Design the arm housing of a quadcopter, from the hub to just before the motor. Datum: aircraft centre, x outward, z up from the arm's axis.

- Root: a spigot 51.8 mm across, x = 117 to 129, with eight M3 threads round it at x = 124.
- A carbon tube, 32 × 29 mm, at z = 4.5, bears the load inboard. It ends at x = 443 and must be held there.
- A tip piece starts at x = 484: 46 mm wide, z = 4 to −25, wall 2.5 mm. It narrows evenly to 29 mm at x = 576. It is bonded on, and M3 screws at x = 491.5, y = ±5.5 pass through both.
- The motor lifts 45 N at x = 530. Its cable socket's sleeve, 13 mm across, enters at x = 464, z = 16.5, sloping 38° down toward the hub.
- Below: a controller, 78 × 26 mm, at x = 392; its cover's M3 screws at x = 341 and 443; an antenna jack, 1/4-36 with 8 mm flats, at x = 214.

Rain and dust; 120 a year.

Up to x = 443 the carbon tube does the work, so the housing is a fairing there. I sinter it in PA12, standing on its inner end, and paint it. From x = 135 to 420 the skin is 1.2 mm.

Beyond the tube the shell alone carries the motor, with 45 × (530 − 443) = 3.9 N m at the tube's end. The wall is therefore 2.5 mm from x = 420 to the joint, or 2.2 mm square to the roof beyond x = 446, where it slopes at 29°. From x = 420 a bulkhead takes the tube in a seat 32.2 mm across and 23 mm long, with a 2 mm shoulder as its stop, and glue in the 0.1 mm all round holds it. The leads pass below it.

For the tip, a lap at least 1.6 mm thick reaches 12.5 mm past the joint. It lies 2.65 mm inside the outline, which leaves 0.15 mm for glue, and the two M3 screws go through it.

The root is bored to 52 mm, 0.1 mm clear of the spigot all round. In the belly are a window for the controller, two bosses for M3 inserts, and a hexagon that keeps the antenna jack from turning.

The cable sleeve's seat needs more than a 2 mm wall of its own. With that alone, its low side would hang on 0.13 mm of roof, which won't sinter tight, and water gathers in the recess just there. So a ring 21 mm across surrounds the seat and its 17 mm recess, from 2 mm outside the seat to the seat's inner end. It keeps the plastic round the recess at least 2 mm thick.

The model, in build123d:

```python
"""Arm."""

import math
from build123d import *

MOTOR_R = 530
GLUE_GAP = 0.3
CLEAR = {2: 2.4, 2.2: 2.5, 2.5: 2.9, 2.9: 3.3, 3: 3.4, 4: 4.5}
COLLAR_R = 98
ARM_ROOT, ARM_ROUND, ARM_END, ARM_D = 117, 135, 576, 55
ARM_WALL, ARM_SKIN, ROOT_WALL = 2.5, 1.2, 1.5  # beyond the tube, round it, and on the spigot
SPAR_BORE = 29
SPAR_Z = 4.5
SPAR_TO = 443
SPAR_SEAT = 32.2
BULKHEAD_FROM, BULKHEAD_TO, BULKHEAD_UNDER, BULKHEAD_WAYS = 420, 445, -13.2, [(-11.5, -16), (11.5, -16)]
ARM_SEAT, BELLY, WHIP_SEAT = 4, -25, -29
ARM_ROWS = [(152, 27, 28.5, 8, -20, -28.5, 10, 17, 9), (175, 27, 29, 8, -22, WHIP_SEAT, 9, 19, 9), (240, 26.5, 28.5, 7, -21.5, WHIP_SEAT, 9, 18, 9),
            (334, 25.5, 27.5, 6, -18, BELLY, 8.5, 17, 9), (446, 24.5, 25, 4.5, -17, BELLY, 8, 16, 9),
            (484, 23, ARM_SEAT, 1, -18, BELLY, 19, 15, 3), (ARM_END, 14.5, ARM_SEAT, 1, -20, -24.5, 11.5, 10, 3)]
ARM_JOINT, ARM_LAP, LAP_WALL = ARM_ROWS[-2][0], 12.5, 1.6
ROOT_SCREW_X = 124
ROOT_SCREW_N = 8
WHIP_X = 214
WHIP_HOLE = 6.5
SMA_FLATS = 8
LEAD_AT, LEAD_SLOPE, LEAD_D, LEAD_SEAT_D, LEAD_SEAT_L = (464, 0, 16.5), 38, 10, 13, 8
ESC_X = 392
POD_SCREW_X = 51
POD_BOSS_H = 6.5
POD_SCREWS = [(ESC_X - POD_SCREW_X, 0), (ESC_X + POD_SCREW_X, 0)]
ESC_SIZE = (78, 26)
RISER_SCREWS = [(x, y) for x in (-38.5, 38.5) for y in (-5.5, 5.5)]
TIP_INSERT_DEPTH = ARM_WALL + GLUE_GAP / 2 + LAP_WALL
CENTRE = [(0, 0)]


def polar(r, angle):
    return r * math.cos(math.radians(angle)), r * math.sin(math.radians(angle))


def ring(r, count, start=0):
    return [polar(r, start + 360 * k / count) for k in range(count)]


def shifted(points, by):
    return [(x + by[0], y + by[1]) for x, y in points]


def corner_ways(points):
    """Each corner of an anticlockwise outline with its radius, its way in and its way out."""
    spots = [Vector(*p[:2]) for p in points]
    for k, p in enumerate(spots):
        yield p, (*points[k], 0)[2], (p - spots[k - 1]).normalized(), (spots[(k + 1) % len(spots)] - p).normalized()


def inset(points, by):
    """The outline moved inward, its corner radii with it."""
    moved = []
    for p, r, a, b in corner_ways(points):
        q = p + Vector(-a.Y - b.Y, a.X + b.X) * (by / (1 + a.dot(b)))
        moved.append((q.X, q.Y, max(r - math.copysign(1, a.cross(b).Z) * by, 0.6) if r else 0))
    return moved


def rim(points):
    """The wire through corners (x, y, radius)."""
    bends = []
    for p, r, a, b in corner_ways(points):
        leg = r * math.tan(math.radians(a.get_angle(b)) / 2)
        bends.append((p - a * leg, a, p + b * leg))
    edges = []
    for (start, way, end), (following, _, _) in zip(bends, bends[1:] + bends[:1]):
        if start != end:
            edges.append(Edge.make_tangent_arc(start, way, end))
        edges.append(Edge.make_line(end, following))
    return Wire(edges)


def rectangle(x0, x1, y0, y1, r=0):
    return [(x0, y0, r), (x1, y0, r), (x1, y1, r), (x0, y1, r)]


def centred(w, h, r=0, at=(0, 0)):
    return rectangle(at[0] - w / 2, at[0] + w / 2, at[1] - h / 2, at[1] + h / 2, r)


def prism(points, z0, z1, on=Plane.XY, mode=Mode.ADD):
    extrude(on.offset(z0) * Face(rim(points)), z1 - z0, dir=on.z_dir, mode=mode)


def pocket(points, z0, z1, on=Plane.XY):
    prism(points, z0, z1, on, Mode.SUBTRACT)


def barrel(d, z0, z1, at=CENTRE, on=Plane.XY, mode=Mode.ADD):
    with Locations(*[on.location * Pos(x, y, (z0 + z1) / 2) for x, y in at]):
        Cylinder(d / 2, abs(z1 - z0), mode=mode)


def bore(d, z0, z1, at=CENTRE, on=Plane.XY):
    barrel(d, z0, z1, at, on, Mode.SUBTRACT)


def facing(origin, normal, x=(1, 0, 0)):
    return Plane(origin, x_dir=x, z_dir=normal)


def root_screw_plane(k, r, along):
    """Facing out at the k-th screw of the ring, in the spigot's own frame, whose z runs out along the arm."""
    way = polar(1, 360 * k / ROOT_SCREW_N)
    return facing((r * way[0], r * way[1], along), (*way, 0), (0, 0, 1))


def arm_row(x):
    a, b = next((a, b) for a, b in zip(ARM_ROWS, ARM_ROWS[1:]) if x <= b[0])
    return [u + (v - u) * (x - a[0]) / (b[0] - a[0]) for u, v in zip(a, b)]


def arm_outline(row, wall=0):
    _, half, ridge, upper, lower, bottom, ridge_half, bottom_half, r = row
    side = [(bottom_half, bottom, 3.2), (half, lower, 3.2), (half, upper, 3.2), (ridge_half, ridge, r)]
    return inset(side + [(-y, z, r) for y, z, r in side[::-1]], wall)


def arm_body(wall):
    """Round at the root, eight-sided along its length, falling to the flat under the motor."""
    wires = [rim(arm_outline(row, wall)) for row in ARM_ROWS[:-1]]
    round_ = Wire([Edge.make_three_point_arc(*[(edge @ t).normalized() * (ARM_D / 2 - wall) for t in (0, 0.5, 1)]) for edge in wires[0].edges()])
    return Solid.make_loft([Plane.YZ.offset(x) * wire for x, wire in zip([ARM_ROUND] + [row[0] for row in ARM_ROWS], [round_] + wires)], ruled=True)


COLLAR_SEAT = Plane.YZ.offset(COLLAR_R)
LEAD_WAY = Vector(-polar(1, LEAD_SLOPE)[0], 0, -polar(1, LEAD_SLOPE)[1])
LEAD_SEAT = facing(LEAD_AT, LEAD_WAY, (0, 1, 0))
TIP_HOLES = shifted(RISER_SCREWS, (MOTOR_R, 0))


def arm_length(x0, x1, wall):
    return Solid.make_loft([Plane.YZ.offset(x) * rim(arm_outline(arm_row(x), wall)) for x in (x0, x1)], ruled=True)


lap_end, lap_outside = ARM_JOINT + ARM_LAP, ARM_WALL + GLUE_GAP / 2
with BuildPart() as inner_room:
    add(arm_body(ARM_SKIN))
    split(bisect_by=Plane.YZ.offset(BULKHEAD_FROM), keep=Keep.BOTTOM)
with BuildPart() as outer_room:
    add(arm_body(ARM_WALL))
    # The bulkhead takes the spar's end, and leaves a way for the leads and the motor's socket beneath it.
    pocket(rectangle(-ARM_D, ARM_D, BULKHEAD_UNDER, ARM_D), BULKHEAD_FROM, BULKHEAD_TO, Plane.YZ)
    barrel(LEAD_D + 2, BULKHEAD_FROM, BULKHEAD_TO, BULKHEAD_WAYS, Plane.YZ)
with BuildPart() as arm:
    add(arm_body(0))
    barrel(ARM_D, ARM_ROOT, ARM_ROUND, on=Plane.YZ)
    add(inner_room.part, mode=Mode.SUBTRACT)
    add(outer_room.part, mode=Mode.SUBTRACT)
    bore(ARM_D - 2 * ROOT_WALL, ARM_ROOT, ARM_ROUND, on=Plane.YZ)
    bore(SPAR_SEAT, BULKHEAD_FROM, SPAR_TO, [(0, SPAR_Z)], Plane.YZ)
    bore(SPAR_BORE, SPAR_TO, BULKHEAD_TO, [(0, SPAR_Z)], Plane.YZ)
    with Locations(Plane.YZ.location * Pos(0, SPAR_Z, BULKHEAD_FROM)):
        Cone(SPAR_SEAT / 2 + 0.6, SPAR_SEAT / 2, 0.6, align=(Align.CENTER, Align.CENTER, Align.MIN), mode=Mode.SUBTRACT)
    # The tip is bonded onto this lap, and two M3 screws go through both.
    prism(arm_outline(ARM_ROWS[-2], 1), ARM_JOINT - 2, ARM_JOINT, Plane.YZ)
    add(arm_length(ARM_JOINT, lap_end, lap_outside))
    pocket(arm_outline(arm_row(lap_end), TIP_INSERT_DEPTH), ARM_JOINT - 2, lap_end, Plane.YZ)
    bore(CLEAR[3], -2, ARM_SEAT, [point for point in TIP_HOLES if point[0] < lap_end])
    barrel(9, BELLY + 1, BELLY + POD_BOSS_H, POD_SCREWS)
    bore(4, BELLY, BELLY + POD_BOSS_H, POD_SCREWS)
    pocket(centred(ESC_SIZE[0] + 2, ESC_SIZE[1] + 1.5, 3, (ESC_X, 0)), BELLY - 1, BELLY + 5)
    # A hexagon keeps the whip's jack from turning.
    barrel(13, WHIP_SEAT + 1, WHIP_SEAT + ARM_WALL + 2.5, [(WHIP_X, 0)])
    pocket(shifted(ring((SMA_FLATS + 0.3) / math.sqrt(3), 6), (WHIP_X, 0)), WHIP_SEAT + ARM_WALL, BELLY + 5)
    bore(WHIP_HOLE, BELLY - 5, BELLY + 5, [(WHIP_X, 0)])
    # Seat of the grommet that holds the motor's socket, in a ring that also walls the recess outside it
    barrel(LEAD_SEAT_D + 8, -2, LEAD_SEAT_L, on=LEAD_SEAT)
    bore(LEAD_SEAT_D + 4, -12, 0, on=LEAD_SEAT)
    bore(LEAD_SEAT_D, 0, LEAD_SEAT_L, on=LEAD_SEAT)
    bore(LEAD_SEAT_D + 1.5, LEAD_SEAT_L, LEAD_SEAT_L + 3, on=LEAD_SEAT)
    for k in range(ROOT_SCREW_N):
        bore(CLEAR[3], -4, 1, on=Plane(COLLAR_SEAT.location * root_screw_plane(k, ARM_D / 2, ROOT_SCREW_X - COLLAR_R).location))

result = arm.part
```
